To raise and lower a robot's tool shaft, a 9 mm wide 3GT belt from a 30-tooth motor pulley turns a ball screw nut, which must run 1.2 times slower than the motor, at up to about 4,600 rpm and 1.1 N m. The driven pulley hangs under the nut's end face (z 0), which has a 20 mm recess, 2.5 mm deep, and four M3 threads, 7 mm deep, on a 25 mm circle; the belt's middle runs at z −5.5, and the 16 mm shaft passes through the centre. Under the pulley, with its upper face at z −10.5, the same screws clamp a guide ring 1.5 mm thick with a 20 mm bore. We need 4,000 a year, for dry indoor use.

1.2 × 30 gives 36 teeth. Ready-toothed 3GT bar in 6061-T6 saves cutting them: I saw off a slug, turn it true to its teeth and drill it in a jig.

The toothed body is 10.5 mm high, so the 9 mm belt has 0.5 mm spare below and 1 mm above. A spigot on top, 2 mm high, centres the pulley in the nut's recess. A second one below centres the guide ring; it is 1.2 mm high, so the screws clamp the 1.5 mm ring before the spigot comes through.

The 17 mm bore clears the shaft by 0.5 mm all round. The screw holes are tight: 3.4 mm holes on the 25 mm circle leave about 1.5 mm to the tooth roots and 0.8 mm to the spigots. The load on them is small, 1.1/0.0125/4 = 22 N for each screw, carried by friction.

The part in FreeCAD (millimetres):

```python
"""Screw pulley. One spigot centres it in the screw nut, the other its flange. Here z = 0 is the toothed body's lower face, 10.5 under the nut's end face."""

import math
import FreeCAD as App
import Part
from FreeCAD import Vector

UP = Vector(0, 0, 1)
FIT = 0.02  # a pilot's clearance in its H7 bore


def polar(r, degrees):
    return Vector(r * math.cos(math.radians(degrees)), r * math.sin(math.radians(degrees)), 0)


def bolt_circle(pcd, count, start=0):
    return [polar(pcd / 2, start + 360 * k / count) for k in range(count)]


BELT_PITCH = 3
BELT_LAND = 0.38
GROOVE_R = 0.9
GROOVE_DEPTH = 1.14
GROOVE_EDGE = 0.25
SCREW_TEETH = 36


def pitch_r(teeth):
    return teeth * BELT_PITCH / (2 * math.pi)


NUT_END_PCD = 25
NUT_END_SCREWS = bolt_circle(NUT_END_PCD, 4)
NUT_SCREW_HOLE = 3.4
PULLEY_BORE = 18
SCREW_PULLEY_H, SCREW_PULLEY_PILOT = 10.5, (20, 2)
BELT_FLANGE_PILOT = 1.2


def turned(*profile):
    """Revolves a profile of (radius, z) about the upright axis."""
    points = [Vector(r, 0, z) for r, z in profile]
    return Part.Face(Part.makePolygon(points + points[:1])).revolve(Vector(0, 0, 0), UP, 360)


def pulley_face(teeth):
    """The section of 3GT pulley bar, with a tooth on +x."""
    tip = pitch_r(teeth) - BELT_LAND
    groove_at = tip - GROOVE_DEPTH + GROOVE_R
    edge_at = tip - GROOVE_EDGE
    half_pitch = 180 / teeth
    # angle between the centres of a groove and its rounded edge
    spread = math.degrees(math.acos(
        (groove_at**2 + edge_at**2 - (GROOVE_R + GROOVE_EDGE)**2) / (2 * groove_at * edge_at)))
    half_land = half_pitch - spread

    def rounded_edge(angle, groove):
        """Start on the land, middle and end in the groove."""
        centre = polar(edge_at, angle)
        outward = polar(1, angle)
        inward = (groove - centre).normalize()
        middle = (outward + inward).normalize()
        return [centre + direction * GROOVE_EDGE for direction in (outward, middle, inward)]

    edges = []
    for k in range(teeth):
        tooth = 360 * k / teeth
        gap = tooth + half_pitch
        groove = polar(groove_at, gap)
        first = rounded_edge(gap - spread, groove)
        second = rounded_edge(gap + spread, groove)
        edges += [
            Part.Arc(polar(tip, tooth - half_land), polar(tip, tooth), first[0]).toShape(),
            Part.Arc(*first).toShape(),
            Part.Arc(first[2], polar(tip - GROOVE_DEPTH, gap), second[2]).toShape(),
            Part.Arc(second[2], second[1], second[0]).toShape(),
        ]
    return Part.Face(Part.Wire(edges))


r, low, top = (SCREW_PULLEY_PILOT[0] - FIT) / 2, -BELT_FLANGE_PILOT, SCREW_PULLEY_H + SCREW_PULLEY_PILOT[1]
pulley = pulley_face(SCREW_TEETH).extrude(UP * SCREW_PULLEY_H)
pilots = turned((0, low), (r - 0.3, low), (r, low + 0.3), (r, top - 0.3), (r - 0.3, top), (0, top))
pulley = pulley.fuse(pilots).removeSplitter()
pulley = pulley.cut(Part.makeCylinder((PULLEY_BORE - 1) / 2, top - low, Vector(0, 0, low)))
for p in NUT_END_SCREWS:
    pulley = pulley.cut(Part.makeCylinder(NUT_SCREW_HOLE / 2, SCREW_PULLEY_H, p))

result = pulley.removeSplitter()
Part.show(result)
```
